- Central structure of a small waterproof servo, between two covers 41 x 20 mm in plan. Datum: centre of the servo's bottom face, z up, mm.
- Bottom cover ends at z 4. Top cover rests at z 12.8; its skirt ends at z 12.28. A 0.6 O-ring seals each seam.
- Four M2 screws pass through at (±18.1, ±7.6). Round each, a 0.5 O-ring in the top cover seals on the deck, as water reaches the screws through the grooves.
- Motor, 15 diameter x 13, enters from below at (10.6, 0); front face z 17.1, pilot 4, two M1.6 screws on 11 pitch circle at 50° and 185°. It sheds 2 W.
- Pins with 2.02 feet: at (8.85, -3.98), (13.42, -3.26) and (7.12, 1.84) from z 18.1, feet 0.95 long; at (-0.84, 0) from z 12.8, foot 2.5.
- Bearing 10 x 2.5 at (-11, 0), top z 12.8, load 230 N.
- Round-ended board 37.4 x 16.4 x 0.8, underside z 2.3; M1.6 screw at (-16.3, 0).
- 1,500 a year.

Motor, pins and bearing must hold their centres to each other, so one part carries them all. It is milled from 6061-T6, which also conducts the motor's heat, and black anodised.

Work from above cuts the deck, the bearing seat and the reamed 2 mm pin seats. Work from below cuts the board pocket, the electronics bay and the 15.2 mm motor bore. The motor stands in a tower with a 0.7 mm wall; the bore breaks through its flat end and leaves a window. Under the gears the tower's roof is 1.0 mm thick, just enough for the 0.95 mm pin feet.

The deck stands 1 mm above a step, where the upper O-ring lies. A round-ended spigot below z 4 carries the lower one and locates the bottom cover. Two 1.5 mm grooves add cooling surface. They are 0.6 mm deep along the sides, which leaves 1.4 mm of wall to the bay.

The model, in CadQuery:

```python
"""Middle case."""

import math
import cadquery as cq

LENGTH = 41
WIDTH = 20
CORNER_R = 1.5
LOWER_SEAM = 4
UPPER_SEAM = 11.8
FIT, LEAD_IN, SMALL_LEAD_IN, EDGE_BREAK = 0.05, 0.3, 0.15, 0.1  # play a side at the spigots, and entry chamfers
CORE_X = (LENGTH - WIDTH) / 2  # centres of the round ends of core, cavities and board
OUTPUT, MOTOR = (-11, 0), (10.6, 0)
SCREW_INSET = 2.4
SCREW_HOLE_D = 2.2
SCREW_X, SCREW_Y = LENGTH / 2 - SCREW_INSET, WIDTH / 2 - SCREW_INSET
SCREWS = [(i * SCREW_X, j * SCREW_Y) for i, j in ((-1, -1), (1, -1), (1, 1), (-1, 1))]
BOARD_Z, BOARD_T, BOARD_R = 2.3, 0.8, 8.2
BOARD_SCREW = (-16.3, 0)
BOARD_THREAD_L = 3.8
BOARD_CORE_L = 4.5
BOARD_CORE_D = 1.25
CORE_R, GROOVE_W, FIN_T = 9.4, 1.5, 1.6
GROOVES = [LOWER_SEAM + FIN_T + k * (FIN_T + GROOVE_W) for k in range(2)]
DECK, RIM_INSET = 12.8, 0.7
TOWER_R, TOWER_TOP, TOWER_FLAT = 8.3, 19, 17.2
BOARD_SEAT, POCKET_R, SPIGOT_R = BOARD_Z + BOARD_T, BOARD_R + FIT, 8.75  # the board lies in a pocket of the spigot
BAY_R, BAY_FROM, BAY_CORNER_R, BAY_TOP = 8, -14.8, 5, 9.7
GEAR_FLOOR = 18.1  # of the recess in the tower's roof
MOTOR_FACE = 17.1
MOTOR_BORE_D = 15.2
MOTOR_LEAD_IN = 0.25
PILOT_D = 4
MOTOR_PCD, MOTOR_HOLE_ANGLES = 11, (50, 185)  # unevenly spaced, so that it goes in one way only
MOTOR_SCREW_SEAT_D = 3
MOTOR_SCREW_SEAT = 17.6
SMALL_SCREW_D = 1.6
SMALL_SCREW_HOLE_D = 1.8
WHEEL_ROOM = 0.2
BEARING_D = 10
BEARING_W = 2.5
BEARING_SEAT_D = BEARING_D + 0.01
OUTER_RING_BORE = 8.9
SHAFT_WAY_FLOOR = BAY_TOP - 0.3
MESHES = [
    (0.3, 8, 0.35, 21, -0.35),
    (0.3, 8, 0.35, 23, -0.45),
    (0.3, 14, 0.2, 40, -0.2),
    (0.3, 12, 0.2, 41, 0.6),  # shifted in favour of the aluminium wheel
    (0.4, 10, 0.4, 41, -0.5),
]
WHEELS = [dict(module=m, teeth=z, shift=x) for m, _, _, z, x in MESHES]
PRESSURE_ANGLE = 20
THIRD_PIN_ANGLE, SECOND_PIN_ANGLE = 13, -39
PIN_D = 1.5
FIRST_PIN_D = 1
PIN_TOP = 23.1
FOOT_D = 2
PINS = {
    1: dict(d=FIRST_PIN_D, base=GEAR_FLOOR, foot=0.95, top=20.35),
    2: dict(d=PIN_D, base=GEAR_FLOOR, foot=0.95, top=PIN_TOP),
    4: dict(d=PIN_D, base=DECK, foot=2.5, top=PIN_TOP),
}
PINS[3] = PINS[2]


def polar(origin, distance, angle):
    return (origin[0] + distance * math.cos(math.radians(angle)), origin[1] + distance * math.sin(math.radians(angle)))


def bearing_to(a, b):
    return math.degrees(math.atan2(b[1] - a[1], b[0] - a[0]))


def apex(a, to_a, b, to_b):
    """The point at the given distances from a and b, on the right of the way from a to b."""
    base = math.dist(a, b)
    return polar(a, to_a, bearing_to(a, b) - math.degrees(math.acos((to_a**2 + base**2 - to_b**2) / (2 * to_a * base))))


def involute(angle):
    return math.tan(angle) - angle


def centre_distance(module, teeth_1, shift_1, teeth_2, shift_2):
    """Where two shifted gears mesh with no more play than their teeth are thinned by."""
    pressure = working = math.radians(PRESSURE_ANGLE)
    wanted = involute(pressure) + 2 * math.tan(pressure) * (shift_1 + shift_2) / (teeth_1 + teeth_2)
    for _ in range(8):
        working -= (involute(working) - wanted) / math.tan(working) ** 2
    return module * (teeth_1 + teeth_2) / 2 * math.cos(pressure) / math.cos(working)


CENTRES = [centre_distance(*mesh) for mesh in MESHES]
AXES = {0: MOTOR, 5: OUTPUT, 4: polar(OUTPUT, CENTRES[4], 0)}
AXES[3] = polar(AXES[4], CENTRES[3], THIRD_PIN_ANGLE)
AXES[2] = polar(AXES[3], CENTRES[2], SECOND_PIN_ANGLE)
AXES[1] = apex(MOTOR, CENTRES[0], AXES[2], CENTRES[1])
MOTOR_SCREWS = [polar(MOTOR, MOTOR_PCD / 2, angle) for angle in MOTOR_HOLE_ANGLES]


def tip_d(gear):
    return gear["module"] * (gear["teeth"] + 2 + 2 * gear["shift"])


TOWER_ROOMS = [(AXES[1], tip_d(WHEELS[0]) + 2 * WHEEL_ROOM), (AXES[2], 3.4), (AXES[3], 5.4), (AXES[4], tip_d(WHEELS[3]) + 3 * WHEEL_ROOM), ((7.5, -0.8), 6)]


def level(z):
    return cq.Workplane("XY", origin=(0, 0, z))


def cylinders(points, z, diameter, height):
    """Upright cylinders from height z, downwards if the height is negative."""
    return level(z).pushPoints(points).circle(diameter / 2).extrude(height)


def mouth(part, z, *diameters_or_none):
    """The round edges of that diameter at height z."""
    (diameter,) = diameters_or_none
    return part.edges("%CIRCLE").filter(lambda e: abs(e.Center().z - z) < 1e-4 and abs(2 * e.radius() - diameter) < 1e-4)


case = level(LOWER_SEAM).rect(LENGTH, WIDTH).extrude(UPPER_SEAM - LOWER_SEAM).edges("|Z").fillet(CORNER_R)

# Two cooling grooves, cut down to a round-ended core
for z in GROOVES:
    case = case.cut(
        level(z).rect(LENGTH + 2, WIDTH + 2).slot2D(2 * (CORE_X + CORE_R), 2 * CORE_R).extrude(GROOVE_W)
    )

# The raised deck locates the top cover, the spigot the bottom cover
deck = (
    level(UPPER_SEAM)
    .rect(LENGTH - 2 * RIM_INSET, WIDTH - 2 * RIM_INSET)
    .extrude(DECK - UPPER_SEAM)
    .edges("|Z")
    .fillet(CORNER_R)
)
spigot = (
    level(BOARD_Z)
    .slot2D(2 * (CORE_X + SPIGOT_R), 2 * SPIGOT_R)
    .extrude(LOWER_SEAM - BOARD_Z)
    .faces("<Z")
    .edges()
    .chamfer(SMALL_LEAD_IN)
)
case = case.union(deck).union(spigot)

# Motor tower; the bore breaks through its flat end and leaves a window
tower = cylinders([MOTOR], DECK, 2 * TOWER_R, TOWER_TOP - DECK).cut(
    level(DECK).center(TOWER_FLAT + WIDTH / 2, 0).rect(WIDTH, WIDTH).extrude(TOWER_TOP - DECK)
)
case = case.union(tower)

# Pocket for the board, electronics bay, the board's thread and the motor bore
case = case.cut(level(BOARD_Z).slot2D(2 * (CORE_X + POCKET_R), 2 * POCKET_R).extrude(BOARD_T))
case = case.newObject(case.faces("<Z").val().innerWires()[0].Edges()).chamfer(EDGE_BREAK)
case = case.cut(
    level(BOARD_SEAT)
    .center((BAY_FROM + CORE_X) / 2, 0)
    .rect(CORE_X - BAY_FROM, 2 * BAY_R)
    .extrude(BAY_TOP - BOARD_SEAT)
    .edges("|Z")
    .fillet(BAY_CORNER_R)
)
case = case.cut(
    level(BOARD_SEAT).center(CORE_X / 2, 0).slot2D(CORE_X + 2 * BAY_R, 2 * BAY_R).extrude(BAY_TOP - BOARD_SEAT)
)
case = case.cut(cylinders([BOARD_SCREW], BOARD_SEAT, SMALL_SCREW_D, BOARD_THREAD_L))
case = case.cut(cylinders([BOARD_SCREW], BOARD_SEAT, BOARD_CORE_D, BOARD_CORE_L))
case = case.cut(cylinders([MOTOR], BAY_TOP, MOTOR_BORE_D, MOTOR_FACE - BAY_TOP))
case = mouth(case, BAY_TOP, MOTOR_BORE_D).chamfer(MOTOR_LEAD_IN)

# Roof of the tower: the gears' recess, motor pilot and screw seats
for centre, diameter in TOWER_ROOMS:
    case = case.cut(cylinders([centre], GEAR_FLOOR, diameter, TOWER_TOP - GEAR_FLOOR))
case = case.cut(cylinders([MOTOR], TOWER_TOP, PILOT_D, MOTOR_FACE - TOWER_TOP))
case = case.cut(cylinders(MOTOR_SCREWS, TOWER_TOP, SMALL_SCREW_HOLE_D, MOTOR_FACE - TOWER_TOP))
case = case.cut(cylinders(MOTOR_SCREWS, TOWER_TOP, MOTOR_SCREW_SEAT_D, MOTOR_SCREW_SEAT - TOWER_TOP))

# Reamed seats of the four pins, and the lower bearing's seat
for n, pin in PINS.items():
    case = case.cut(cylinders([AXES[n]], pin["base"], FOOT_D, BAY_TOP - DECK))
case = case.newObject(mouth(case, DECK, FOOT_D).vals() + mouth(case, GEAR_FLOOR, FOOT_D).vals()).chamfer(EDGE_BREAK / 2)
case = case.cut(cylinders([OUTPUT], DECK, OUTER_RING_BORE, SHAFT_WAY_FLOOR - DECK))
case = case.cut(cylinders([OUTPUT], DECK, BEARING_SEAT_D, -BEARING_W))
case = mouth(case, DECK, BEARING_SEAT_D).chamfer(LEAD_IN)
case = case.cut(cylinders(SCREWS, DECK, SCREW_HOLE_D, LOWER_SEAM - DECK))

result = case
```
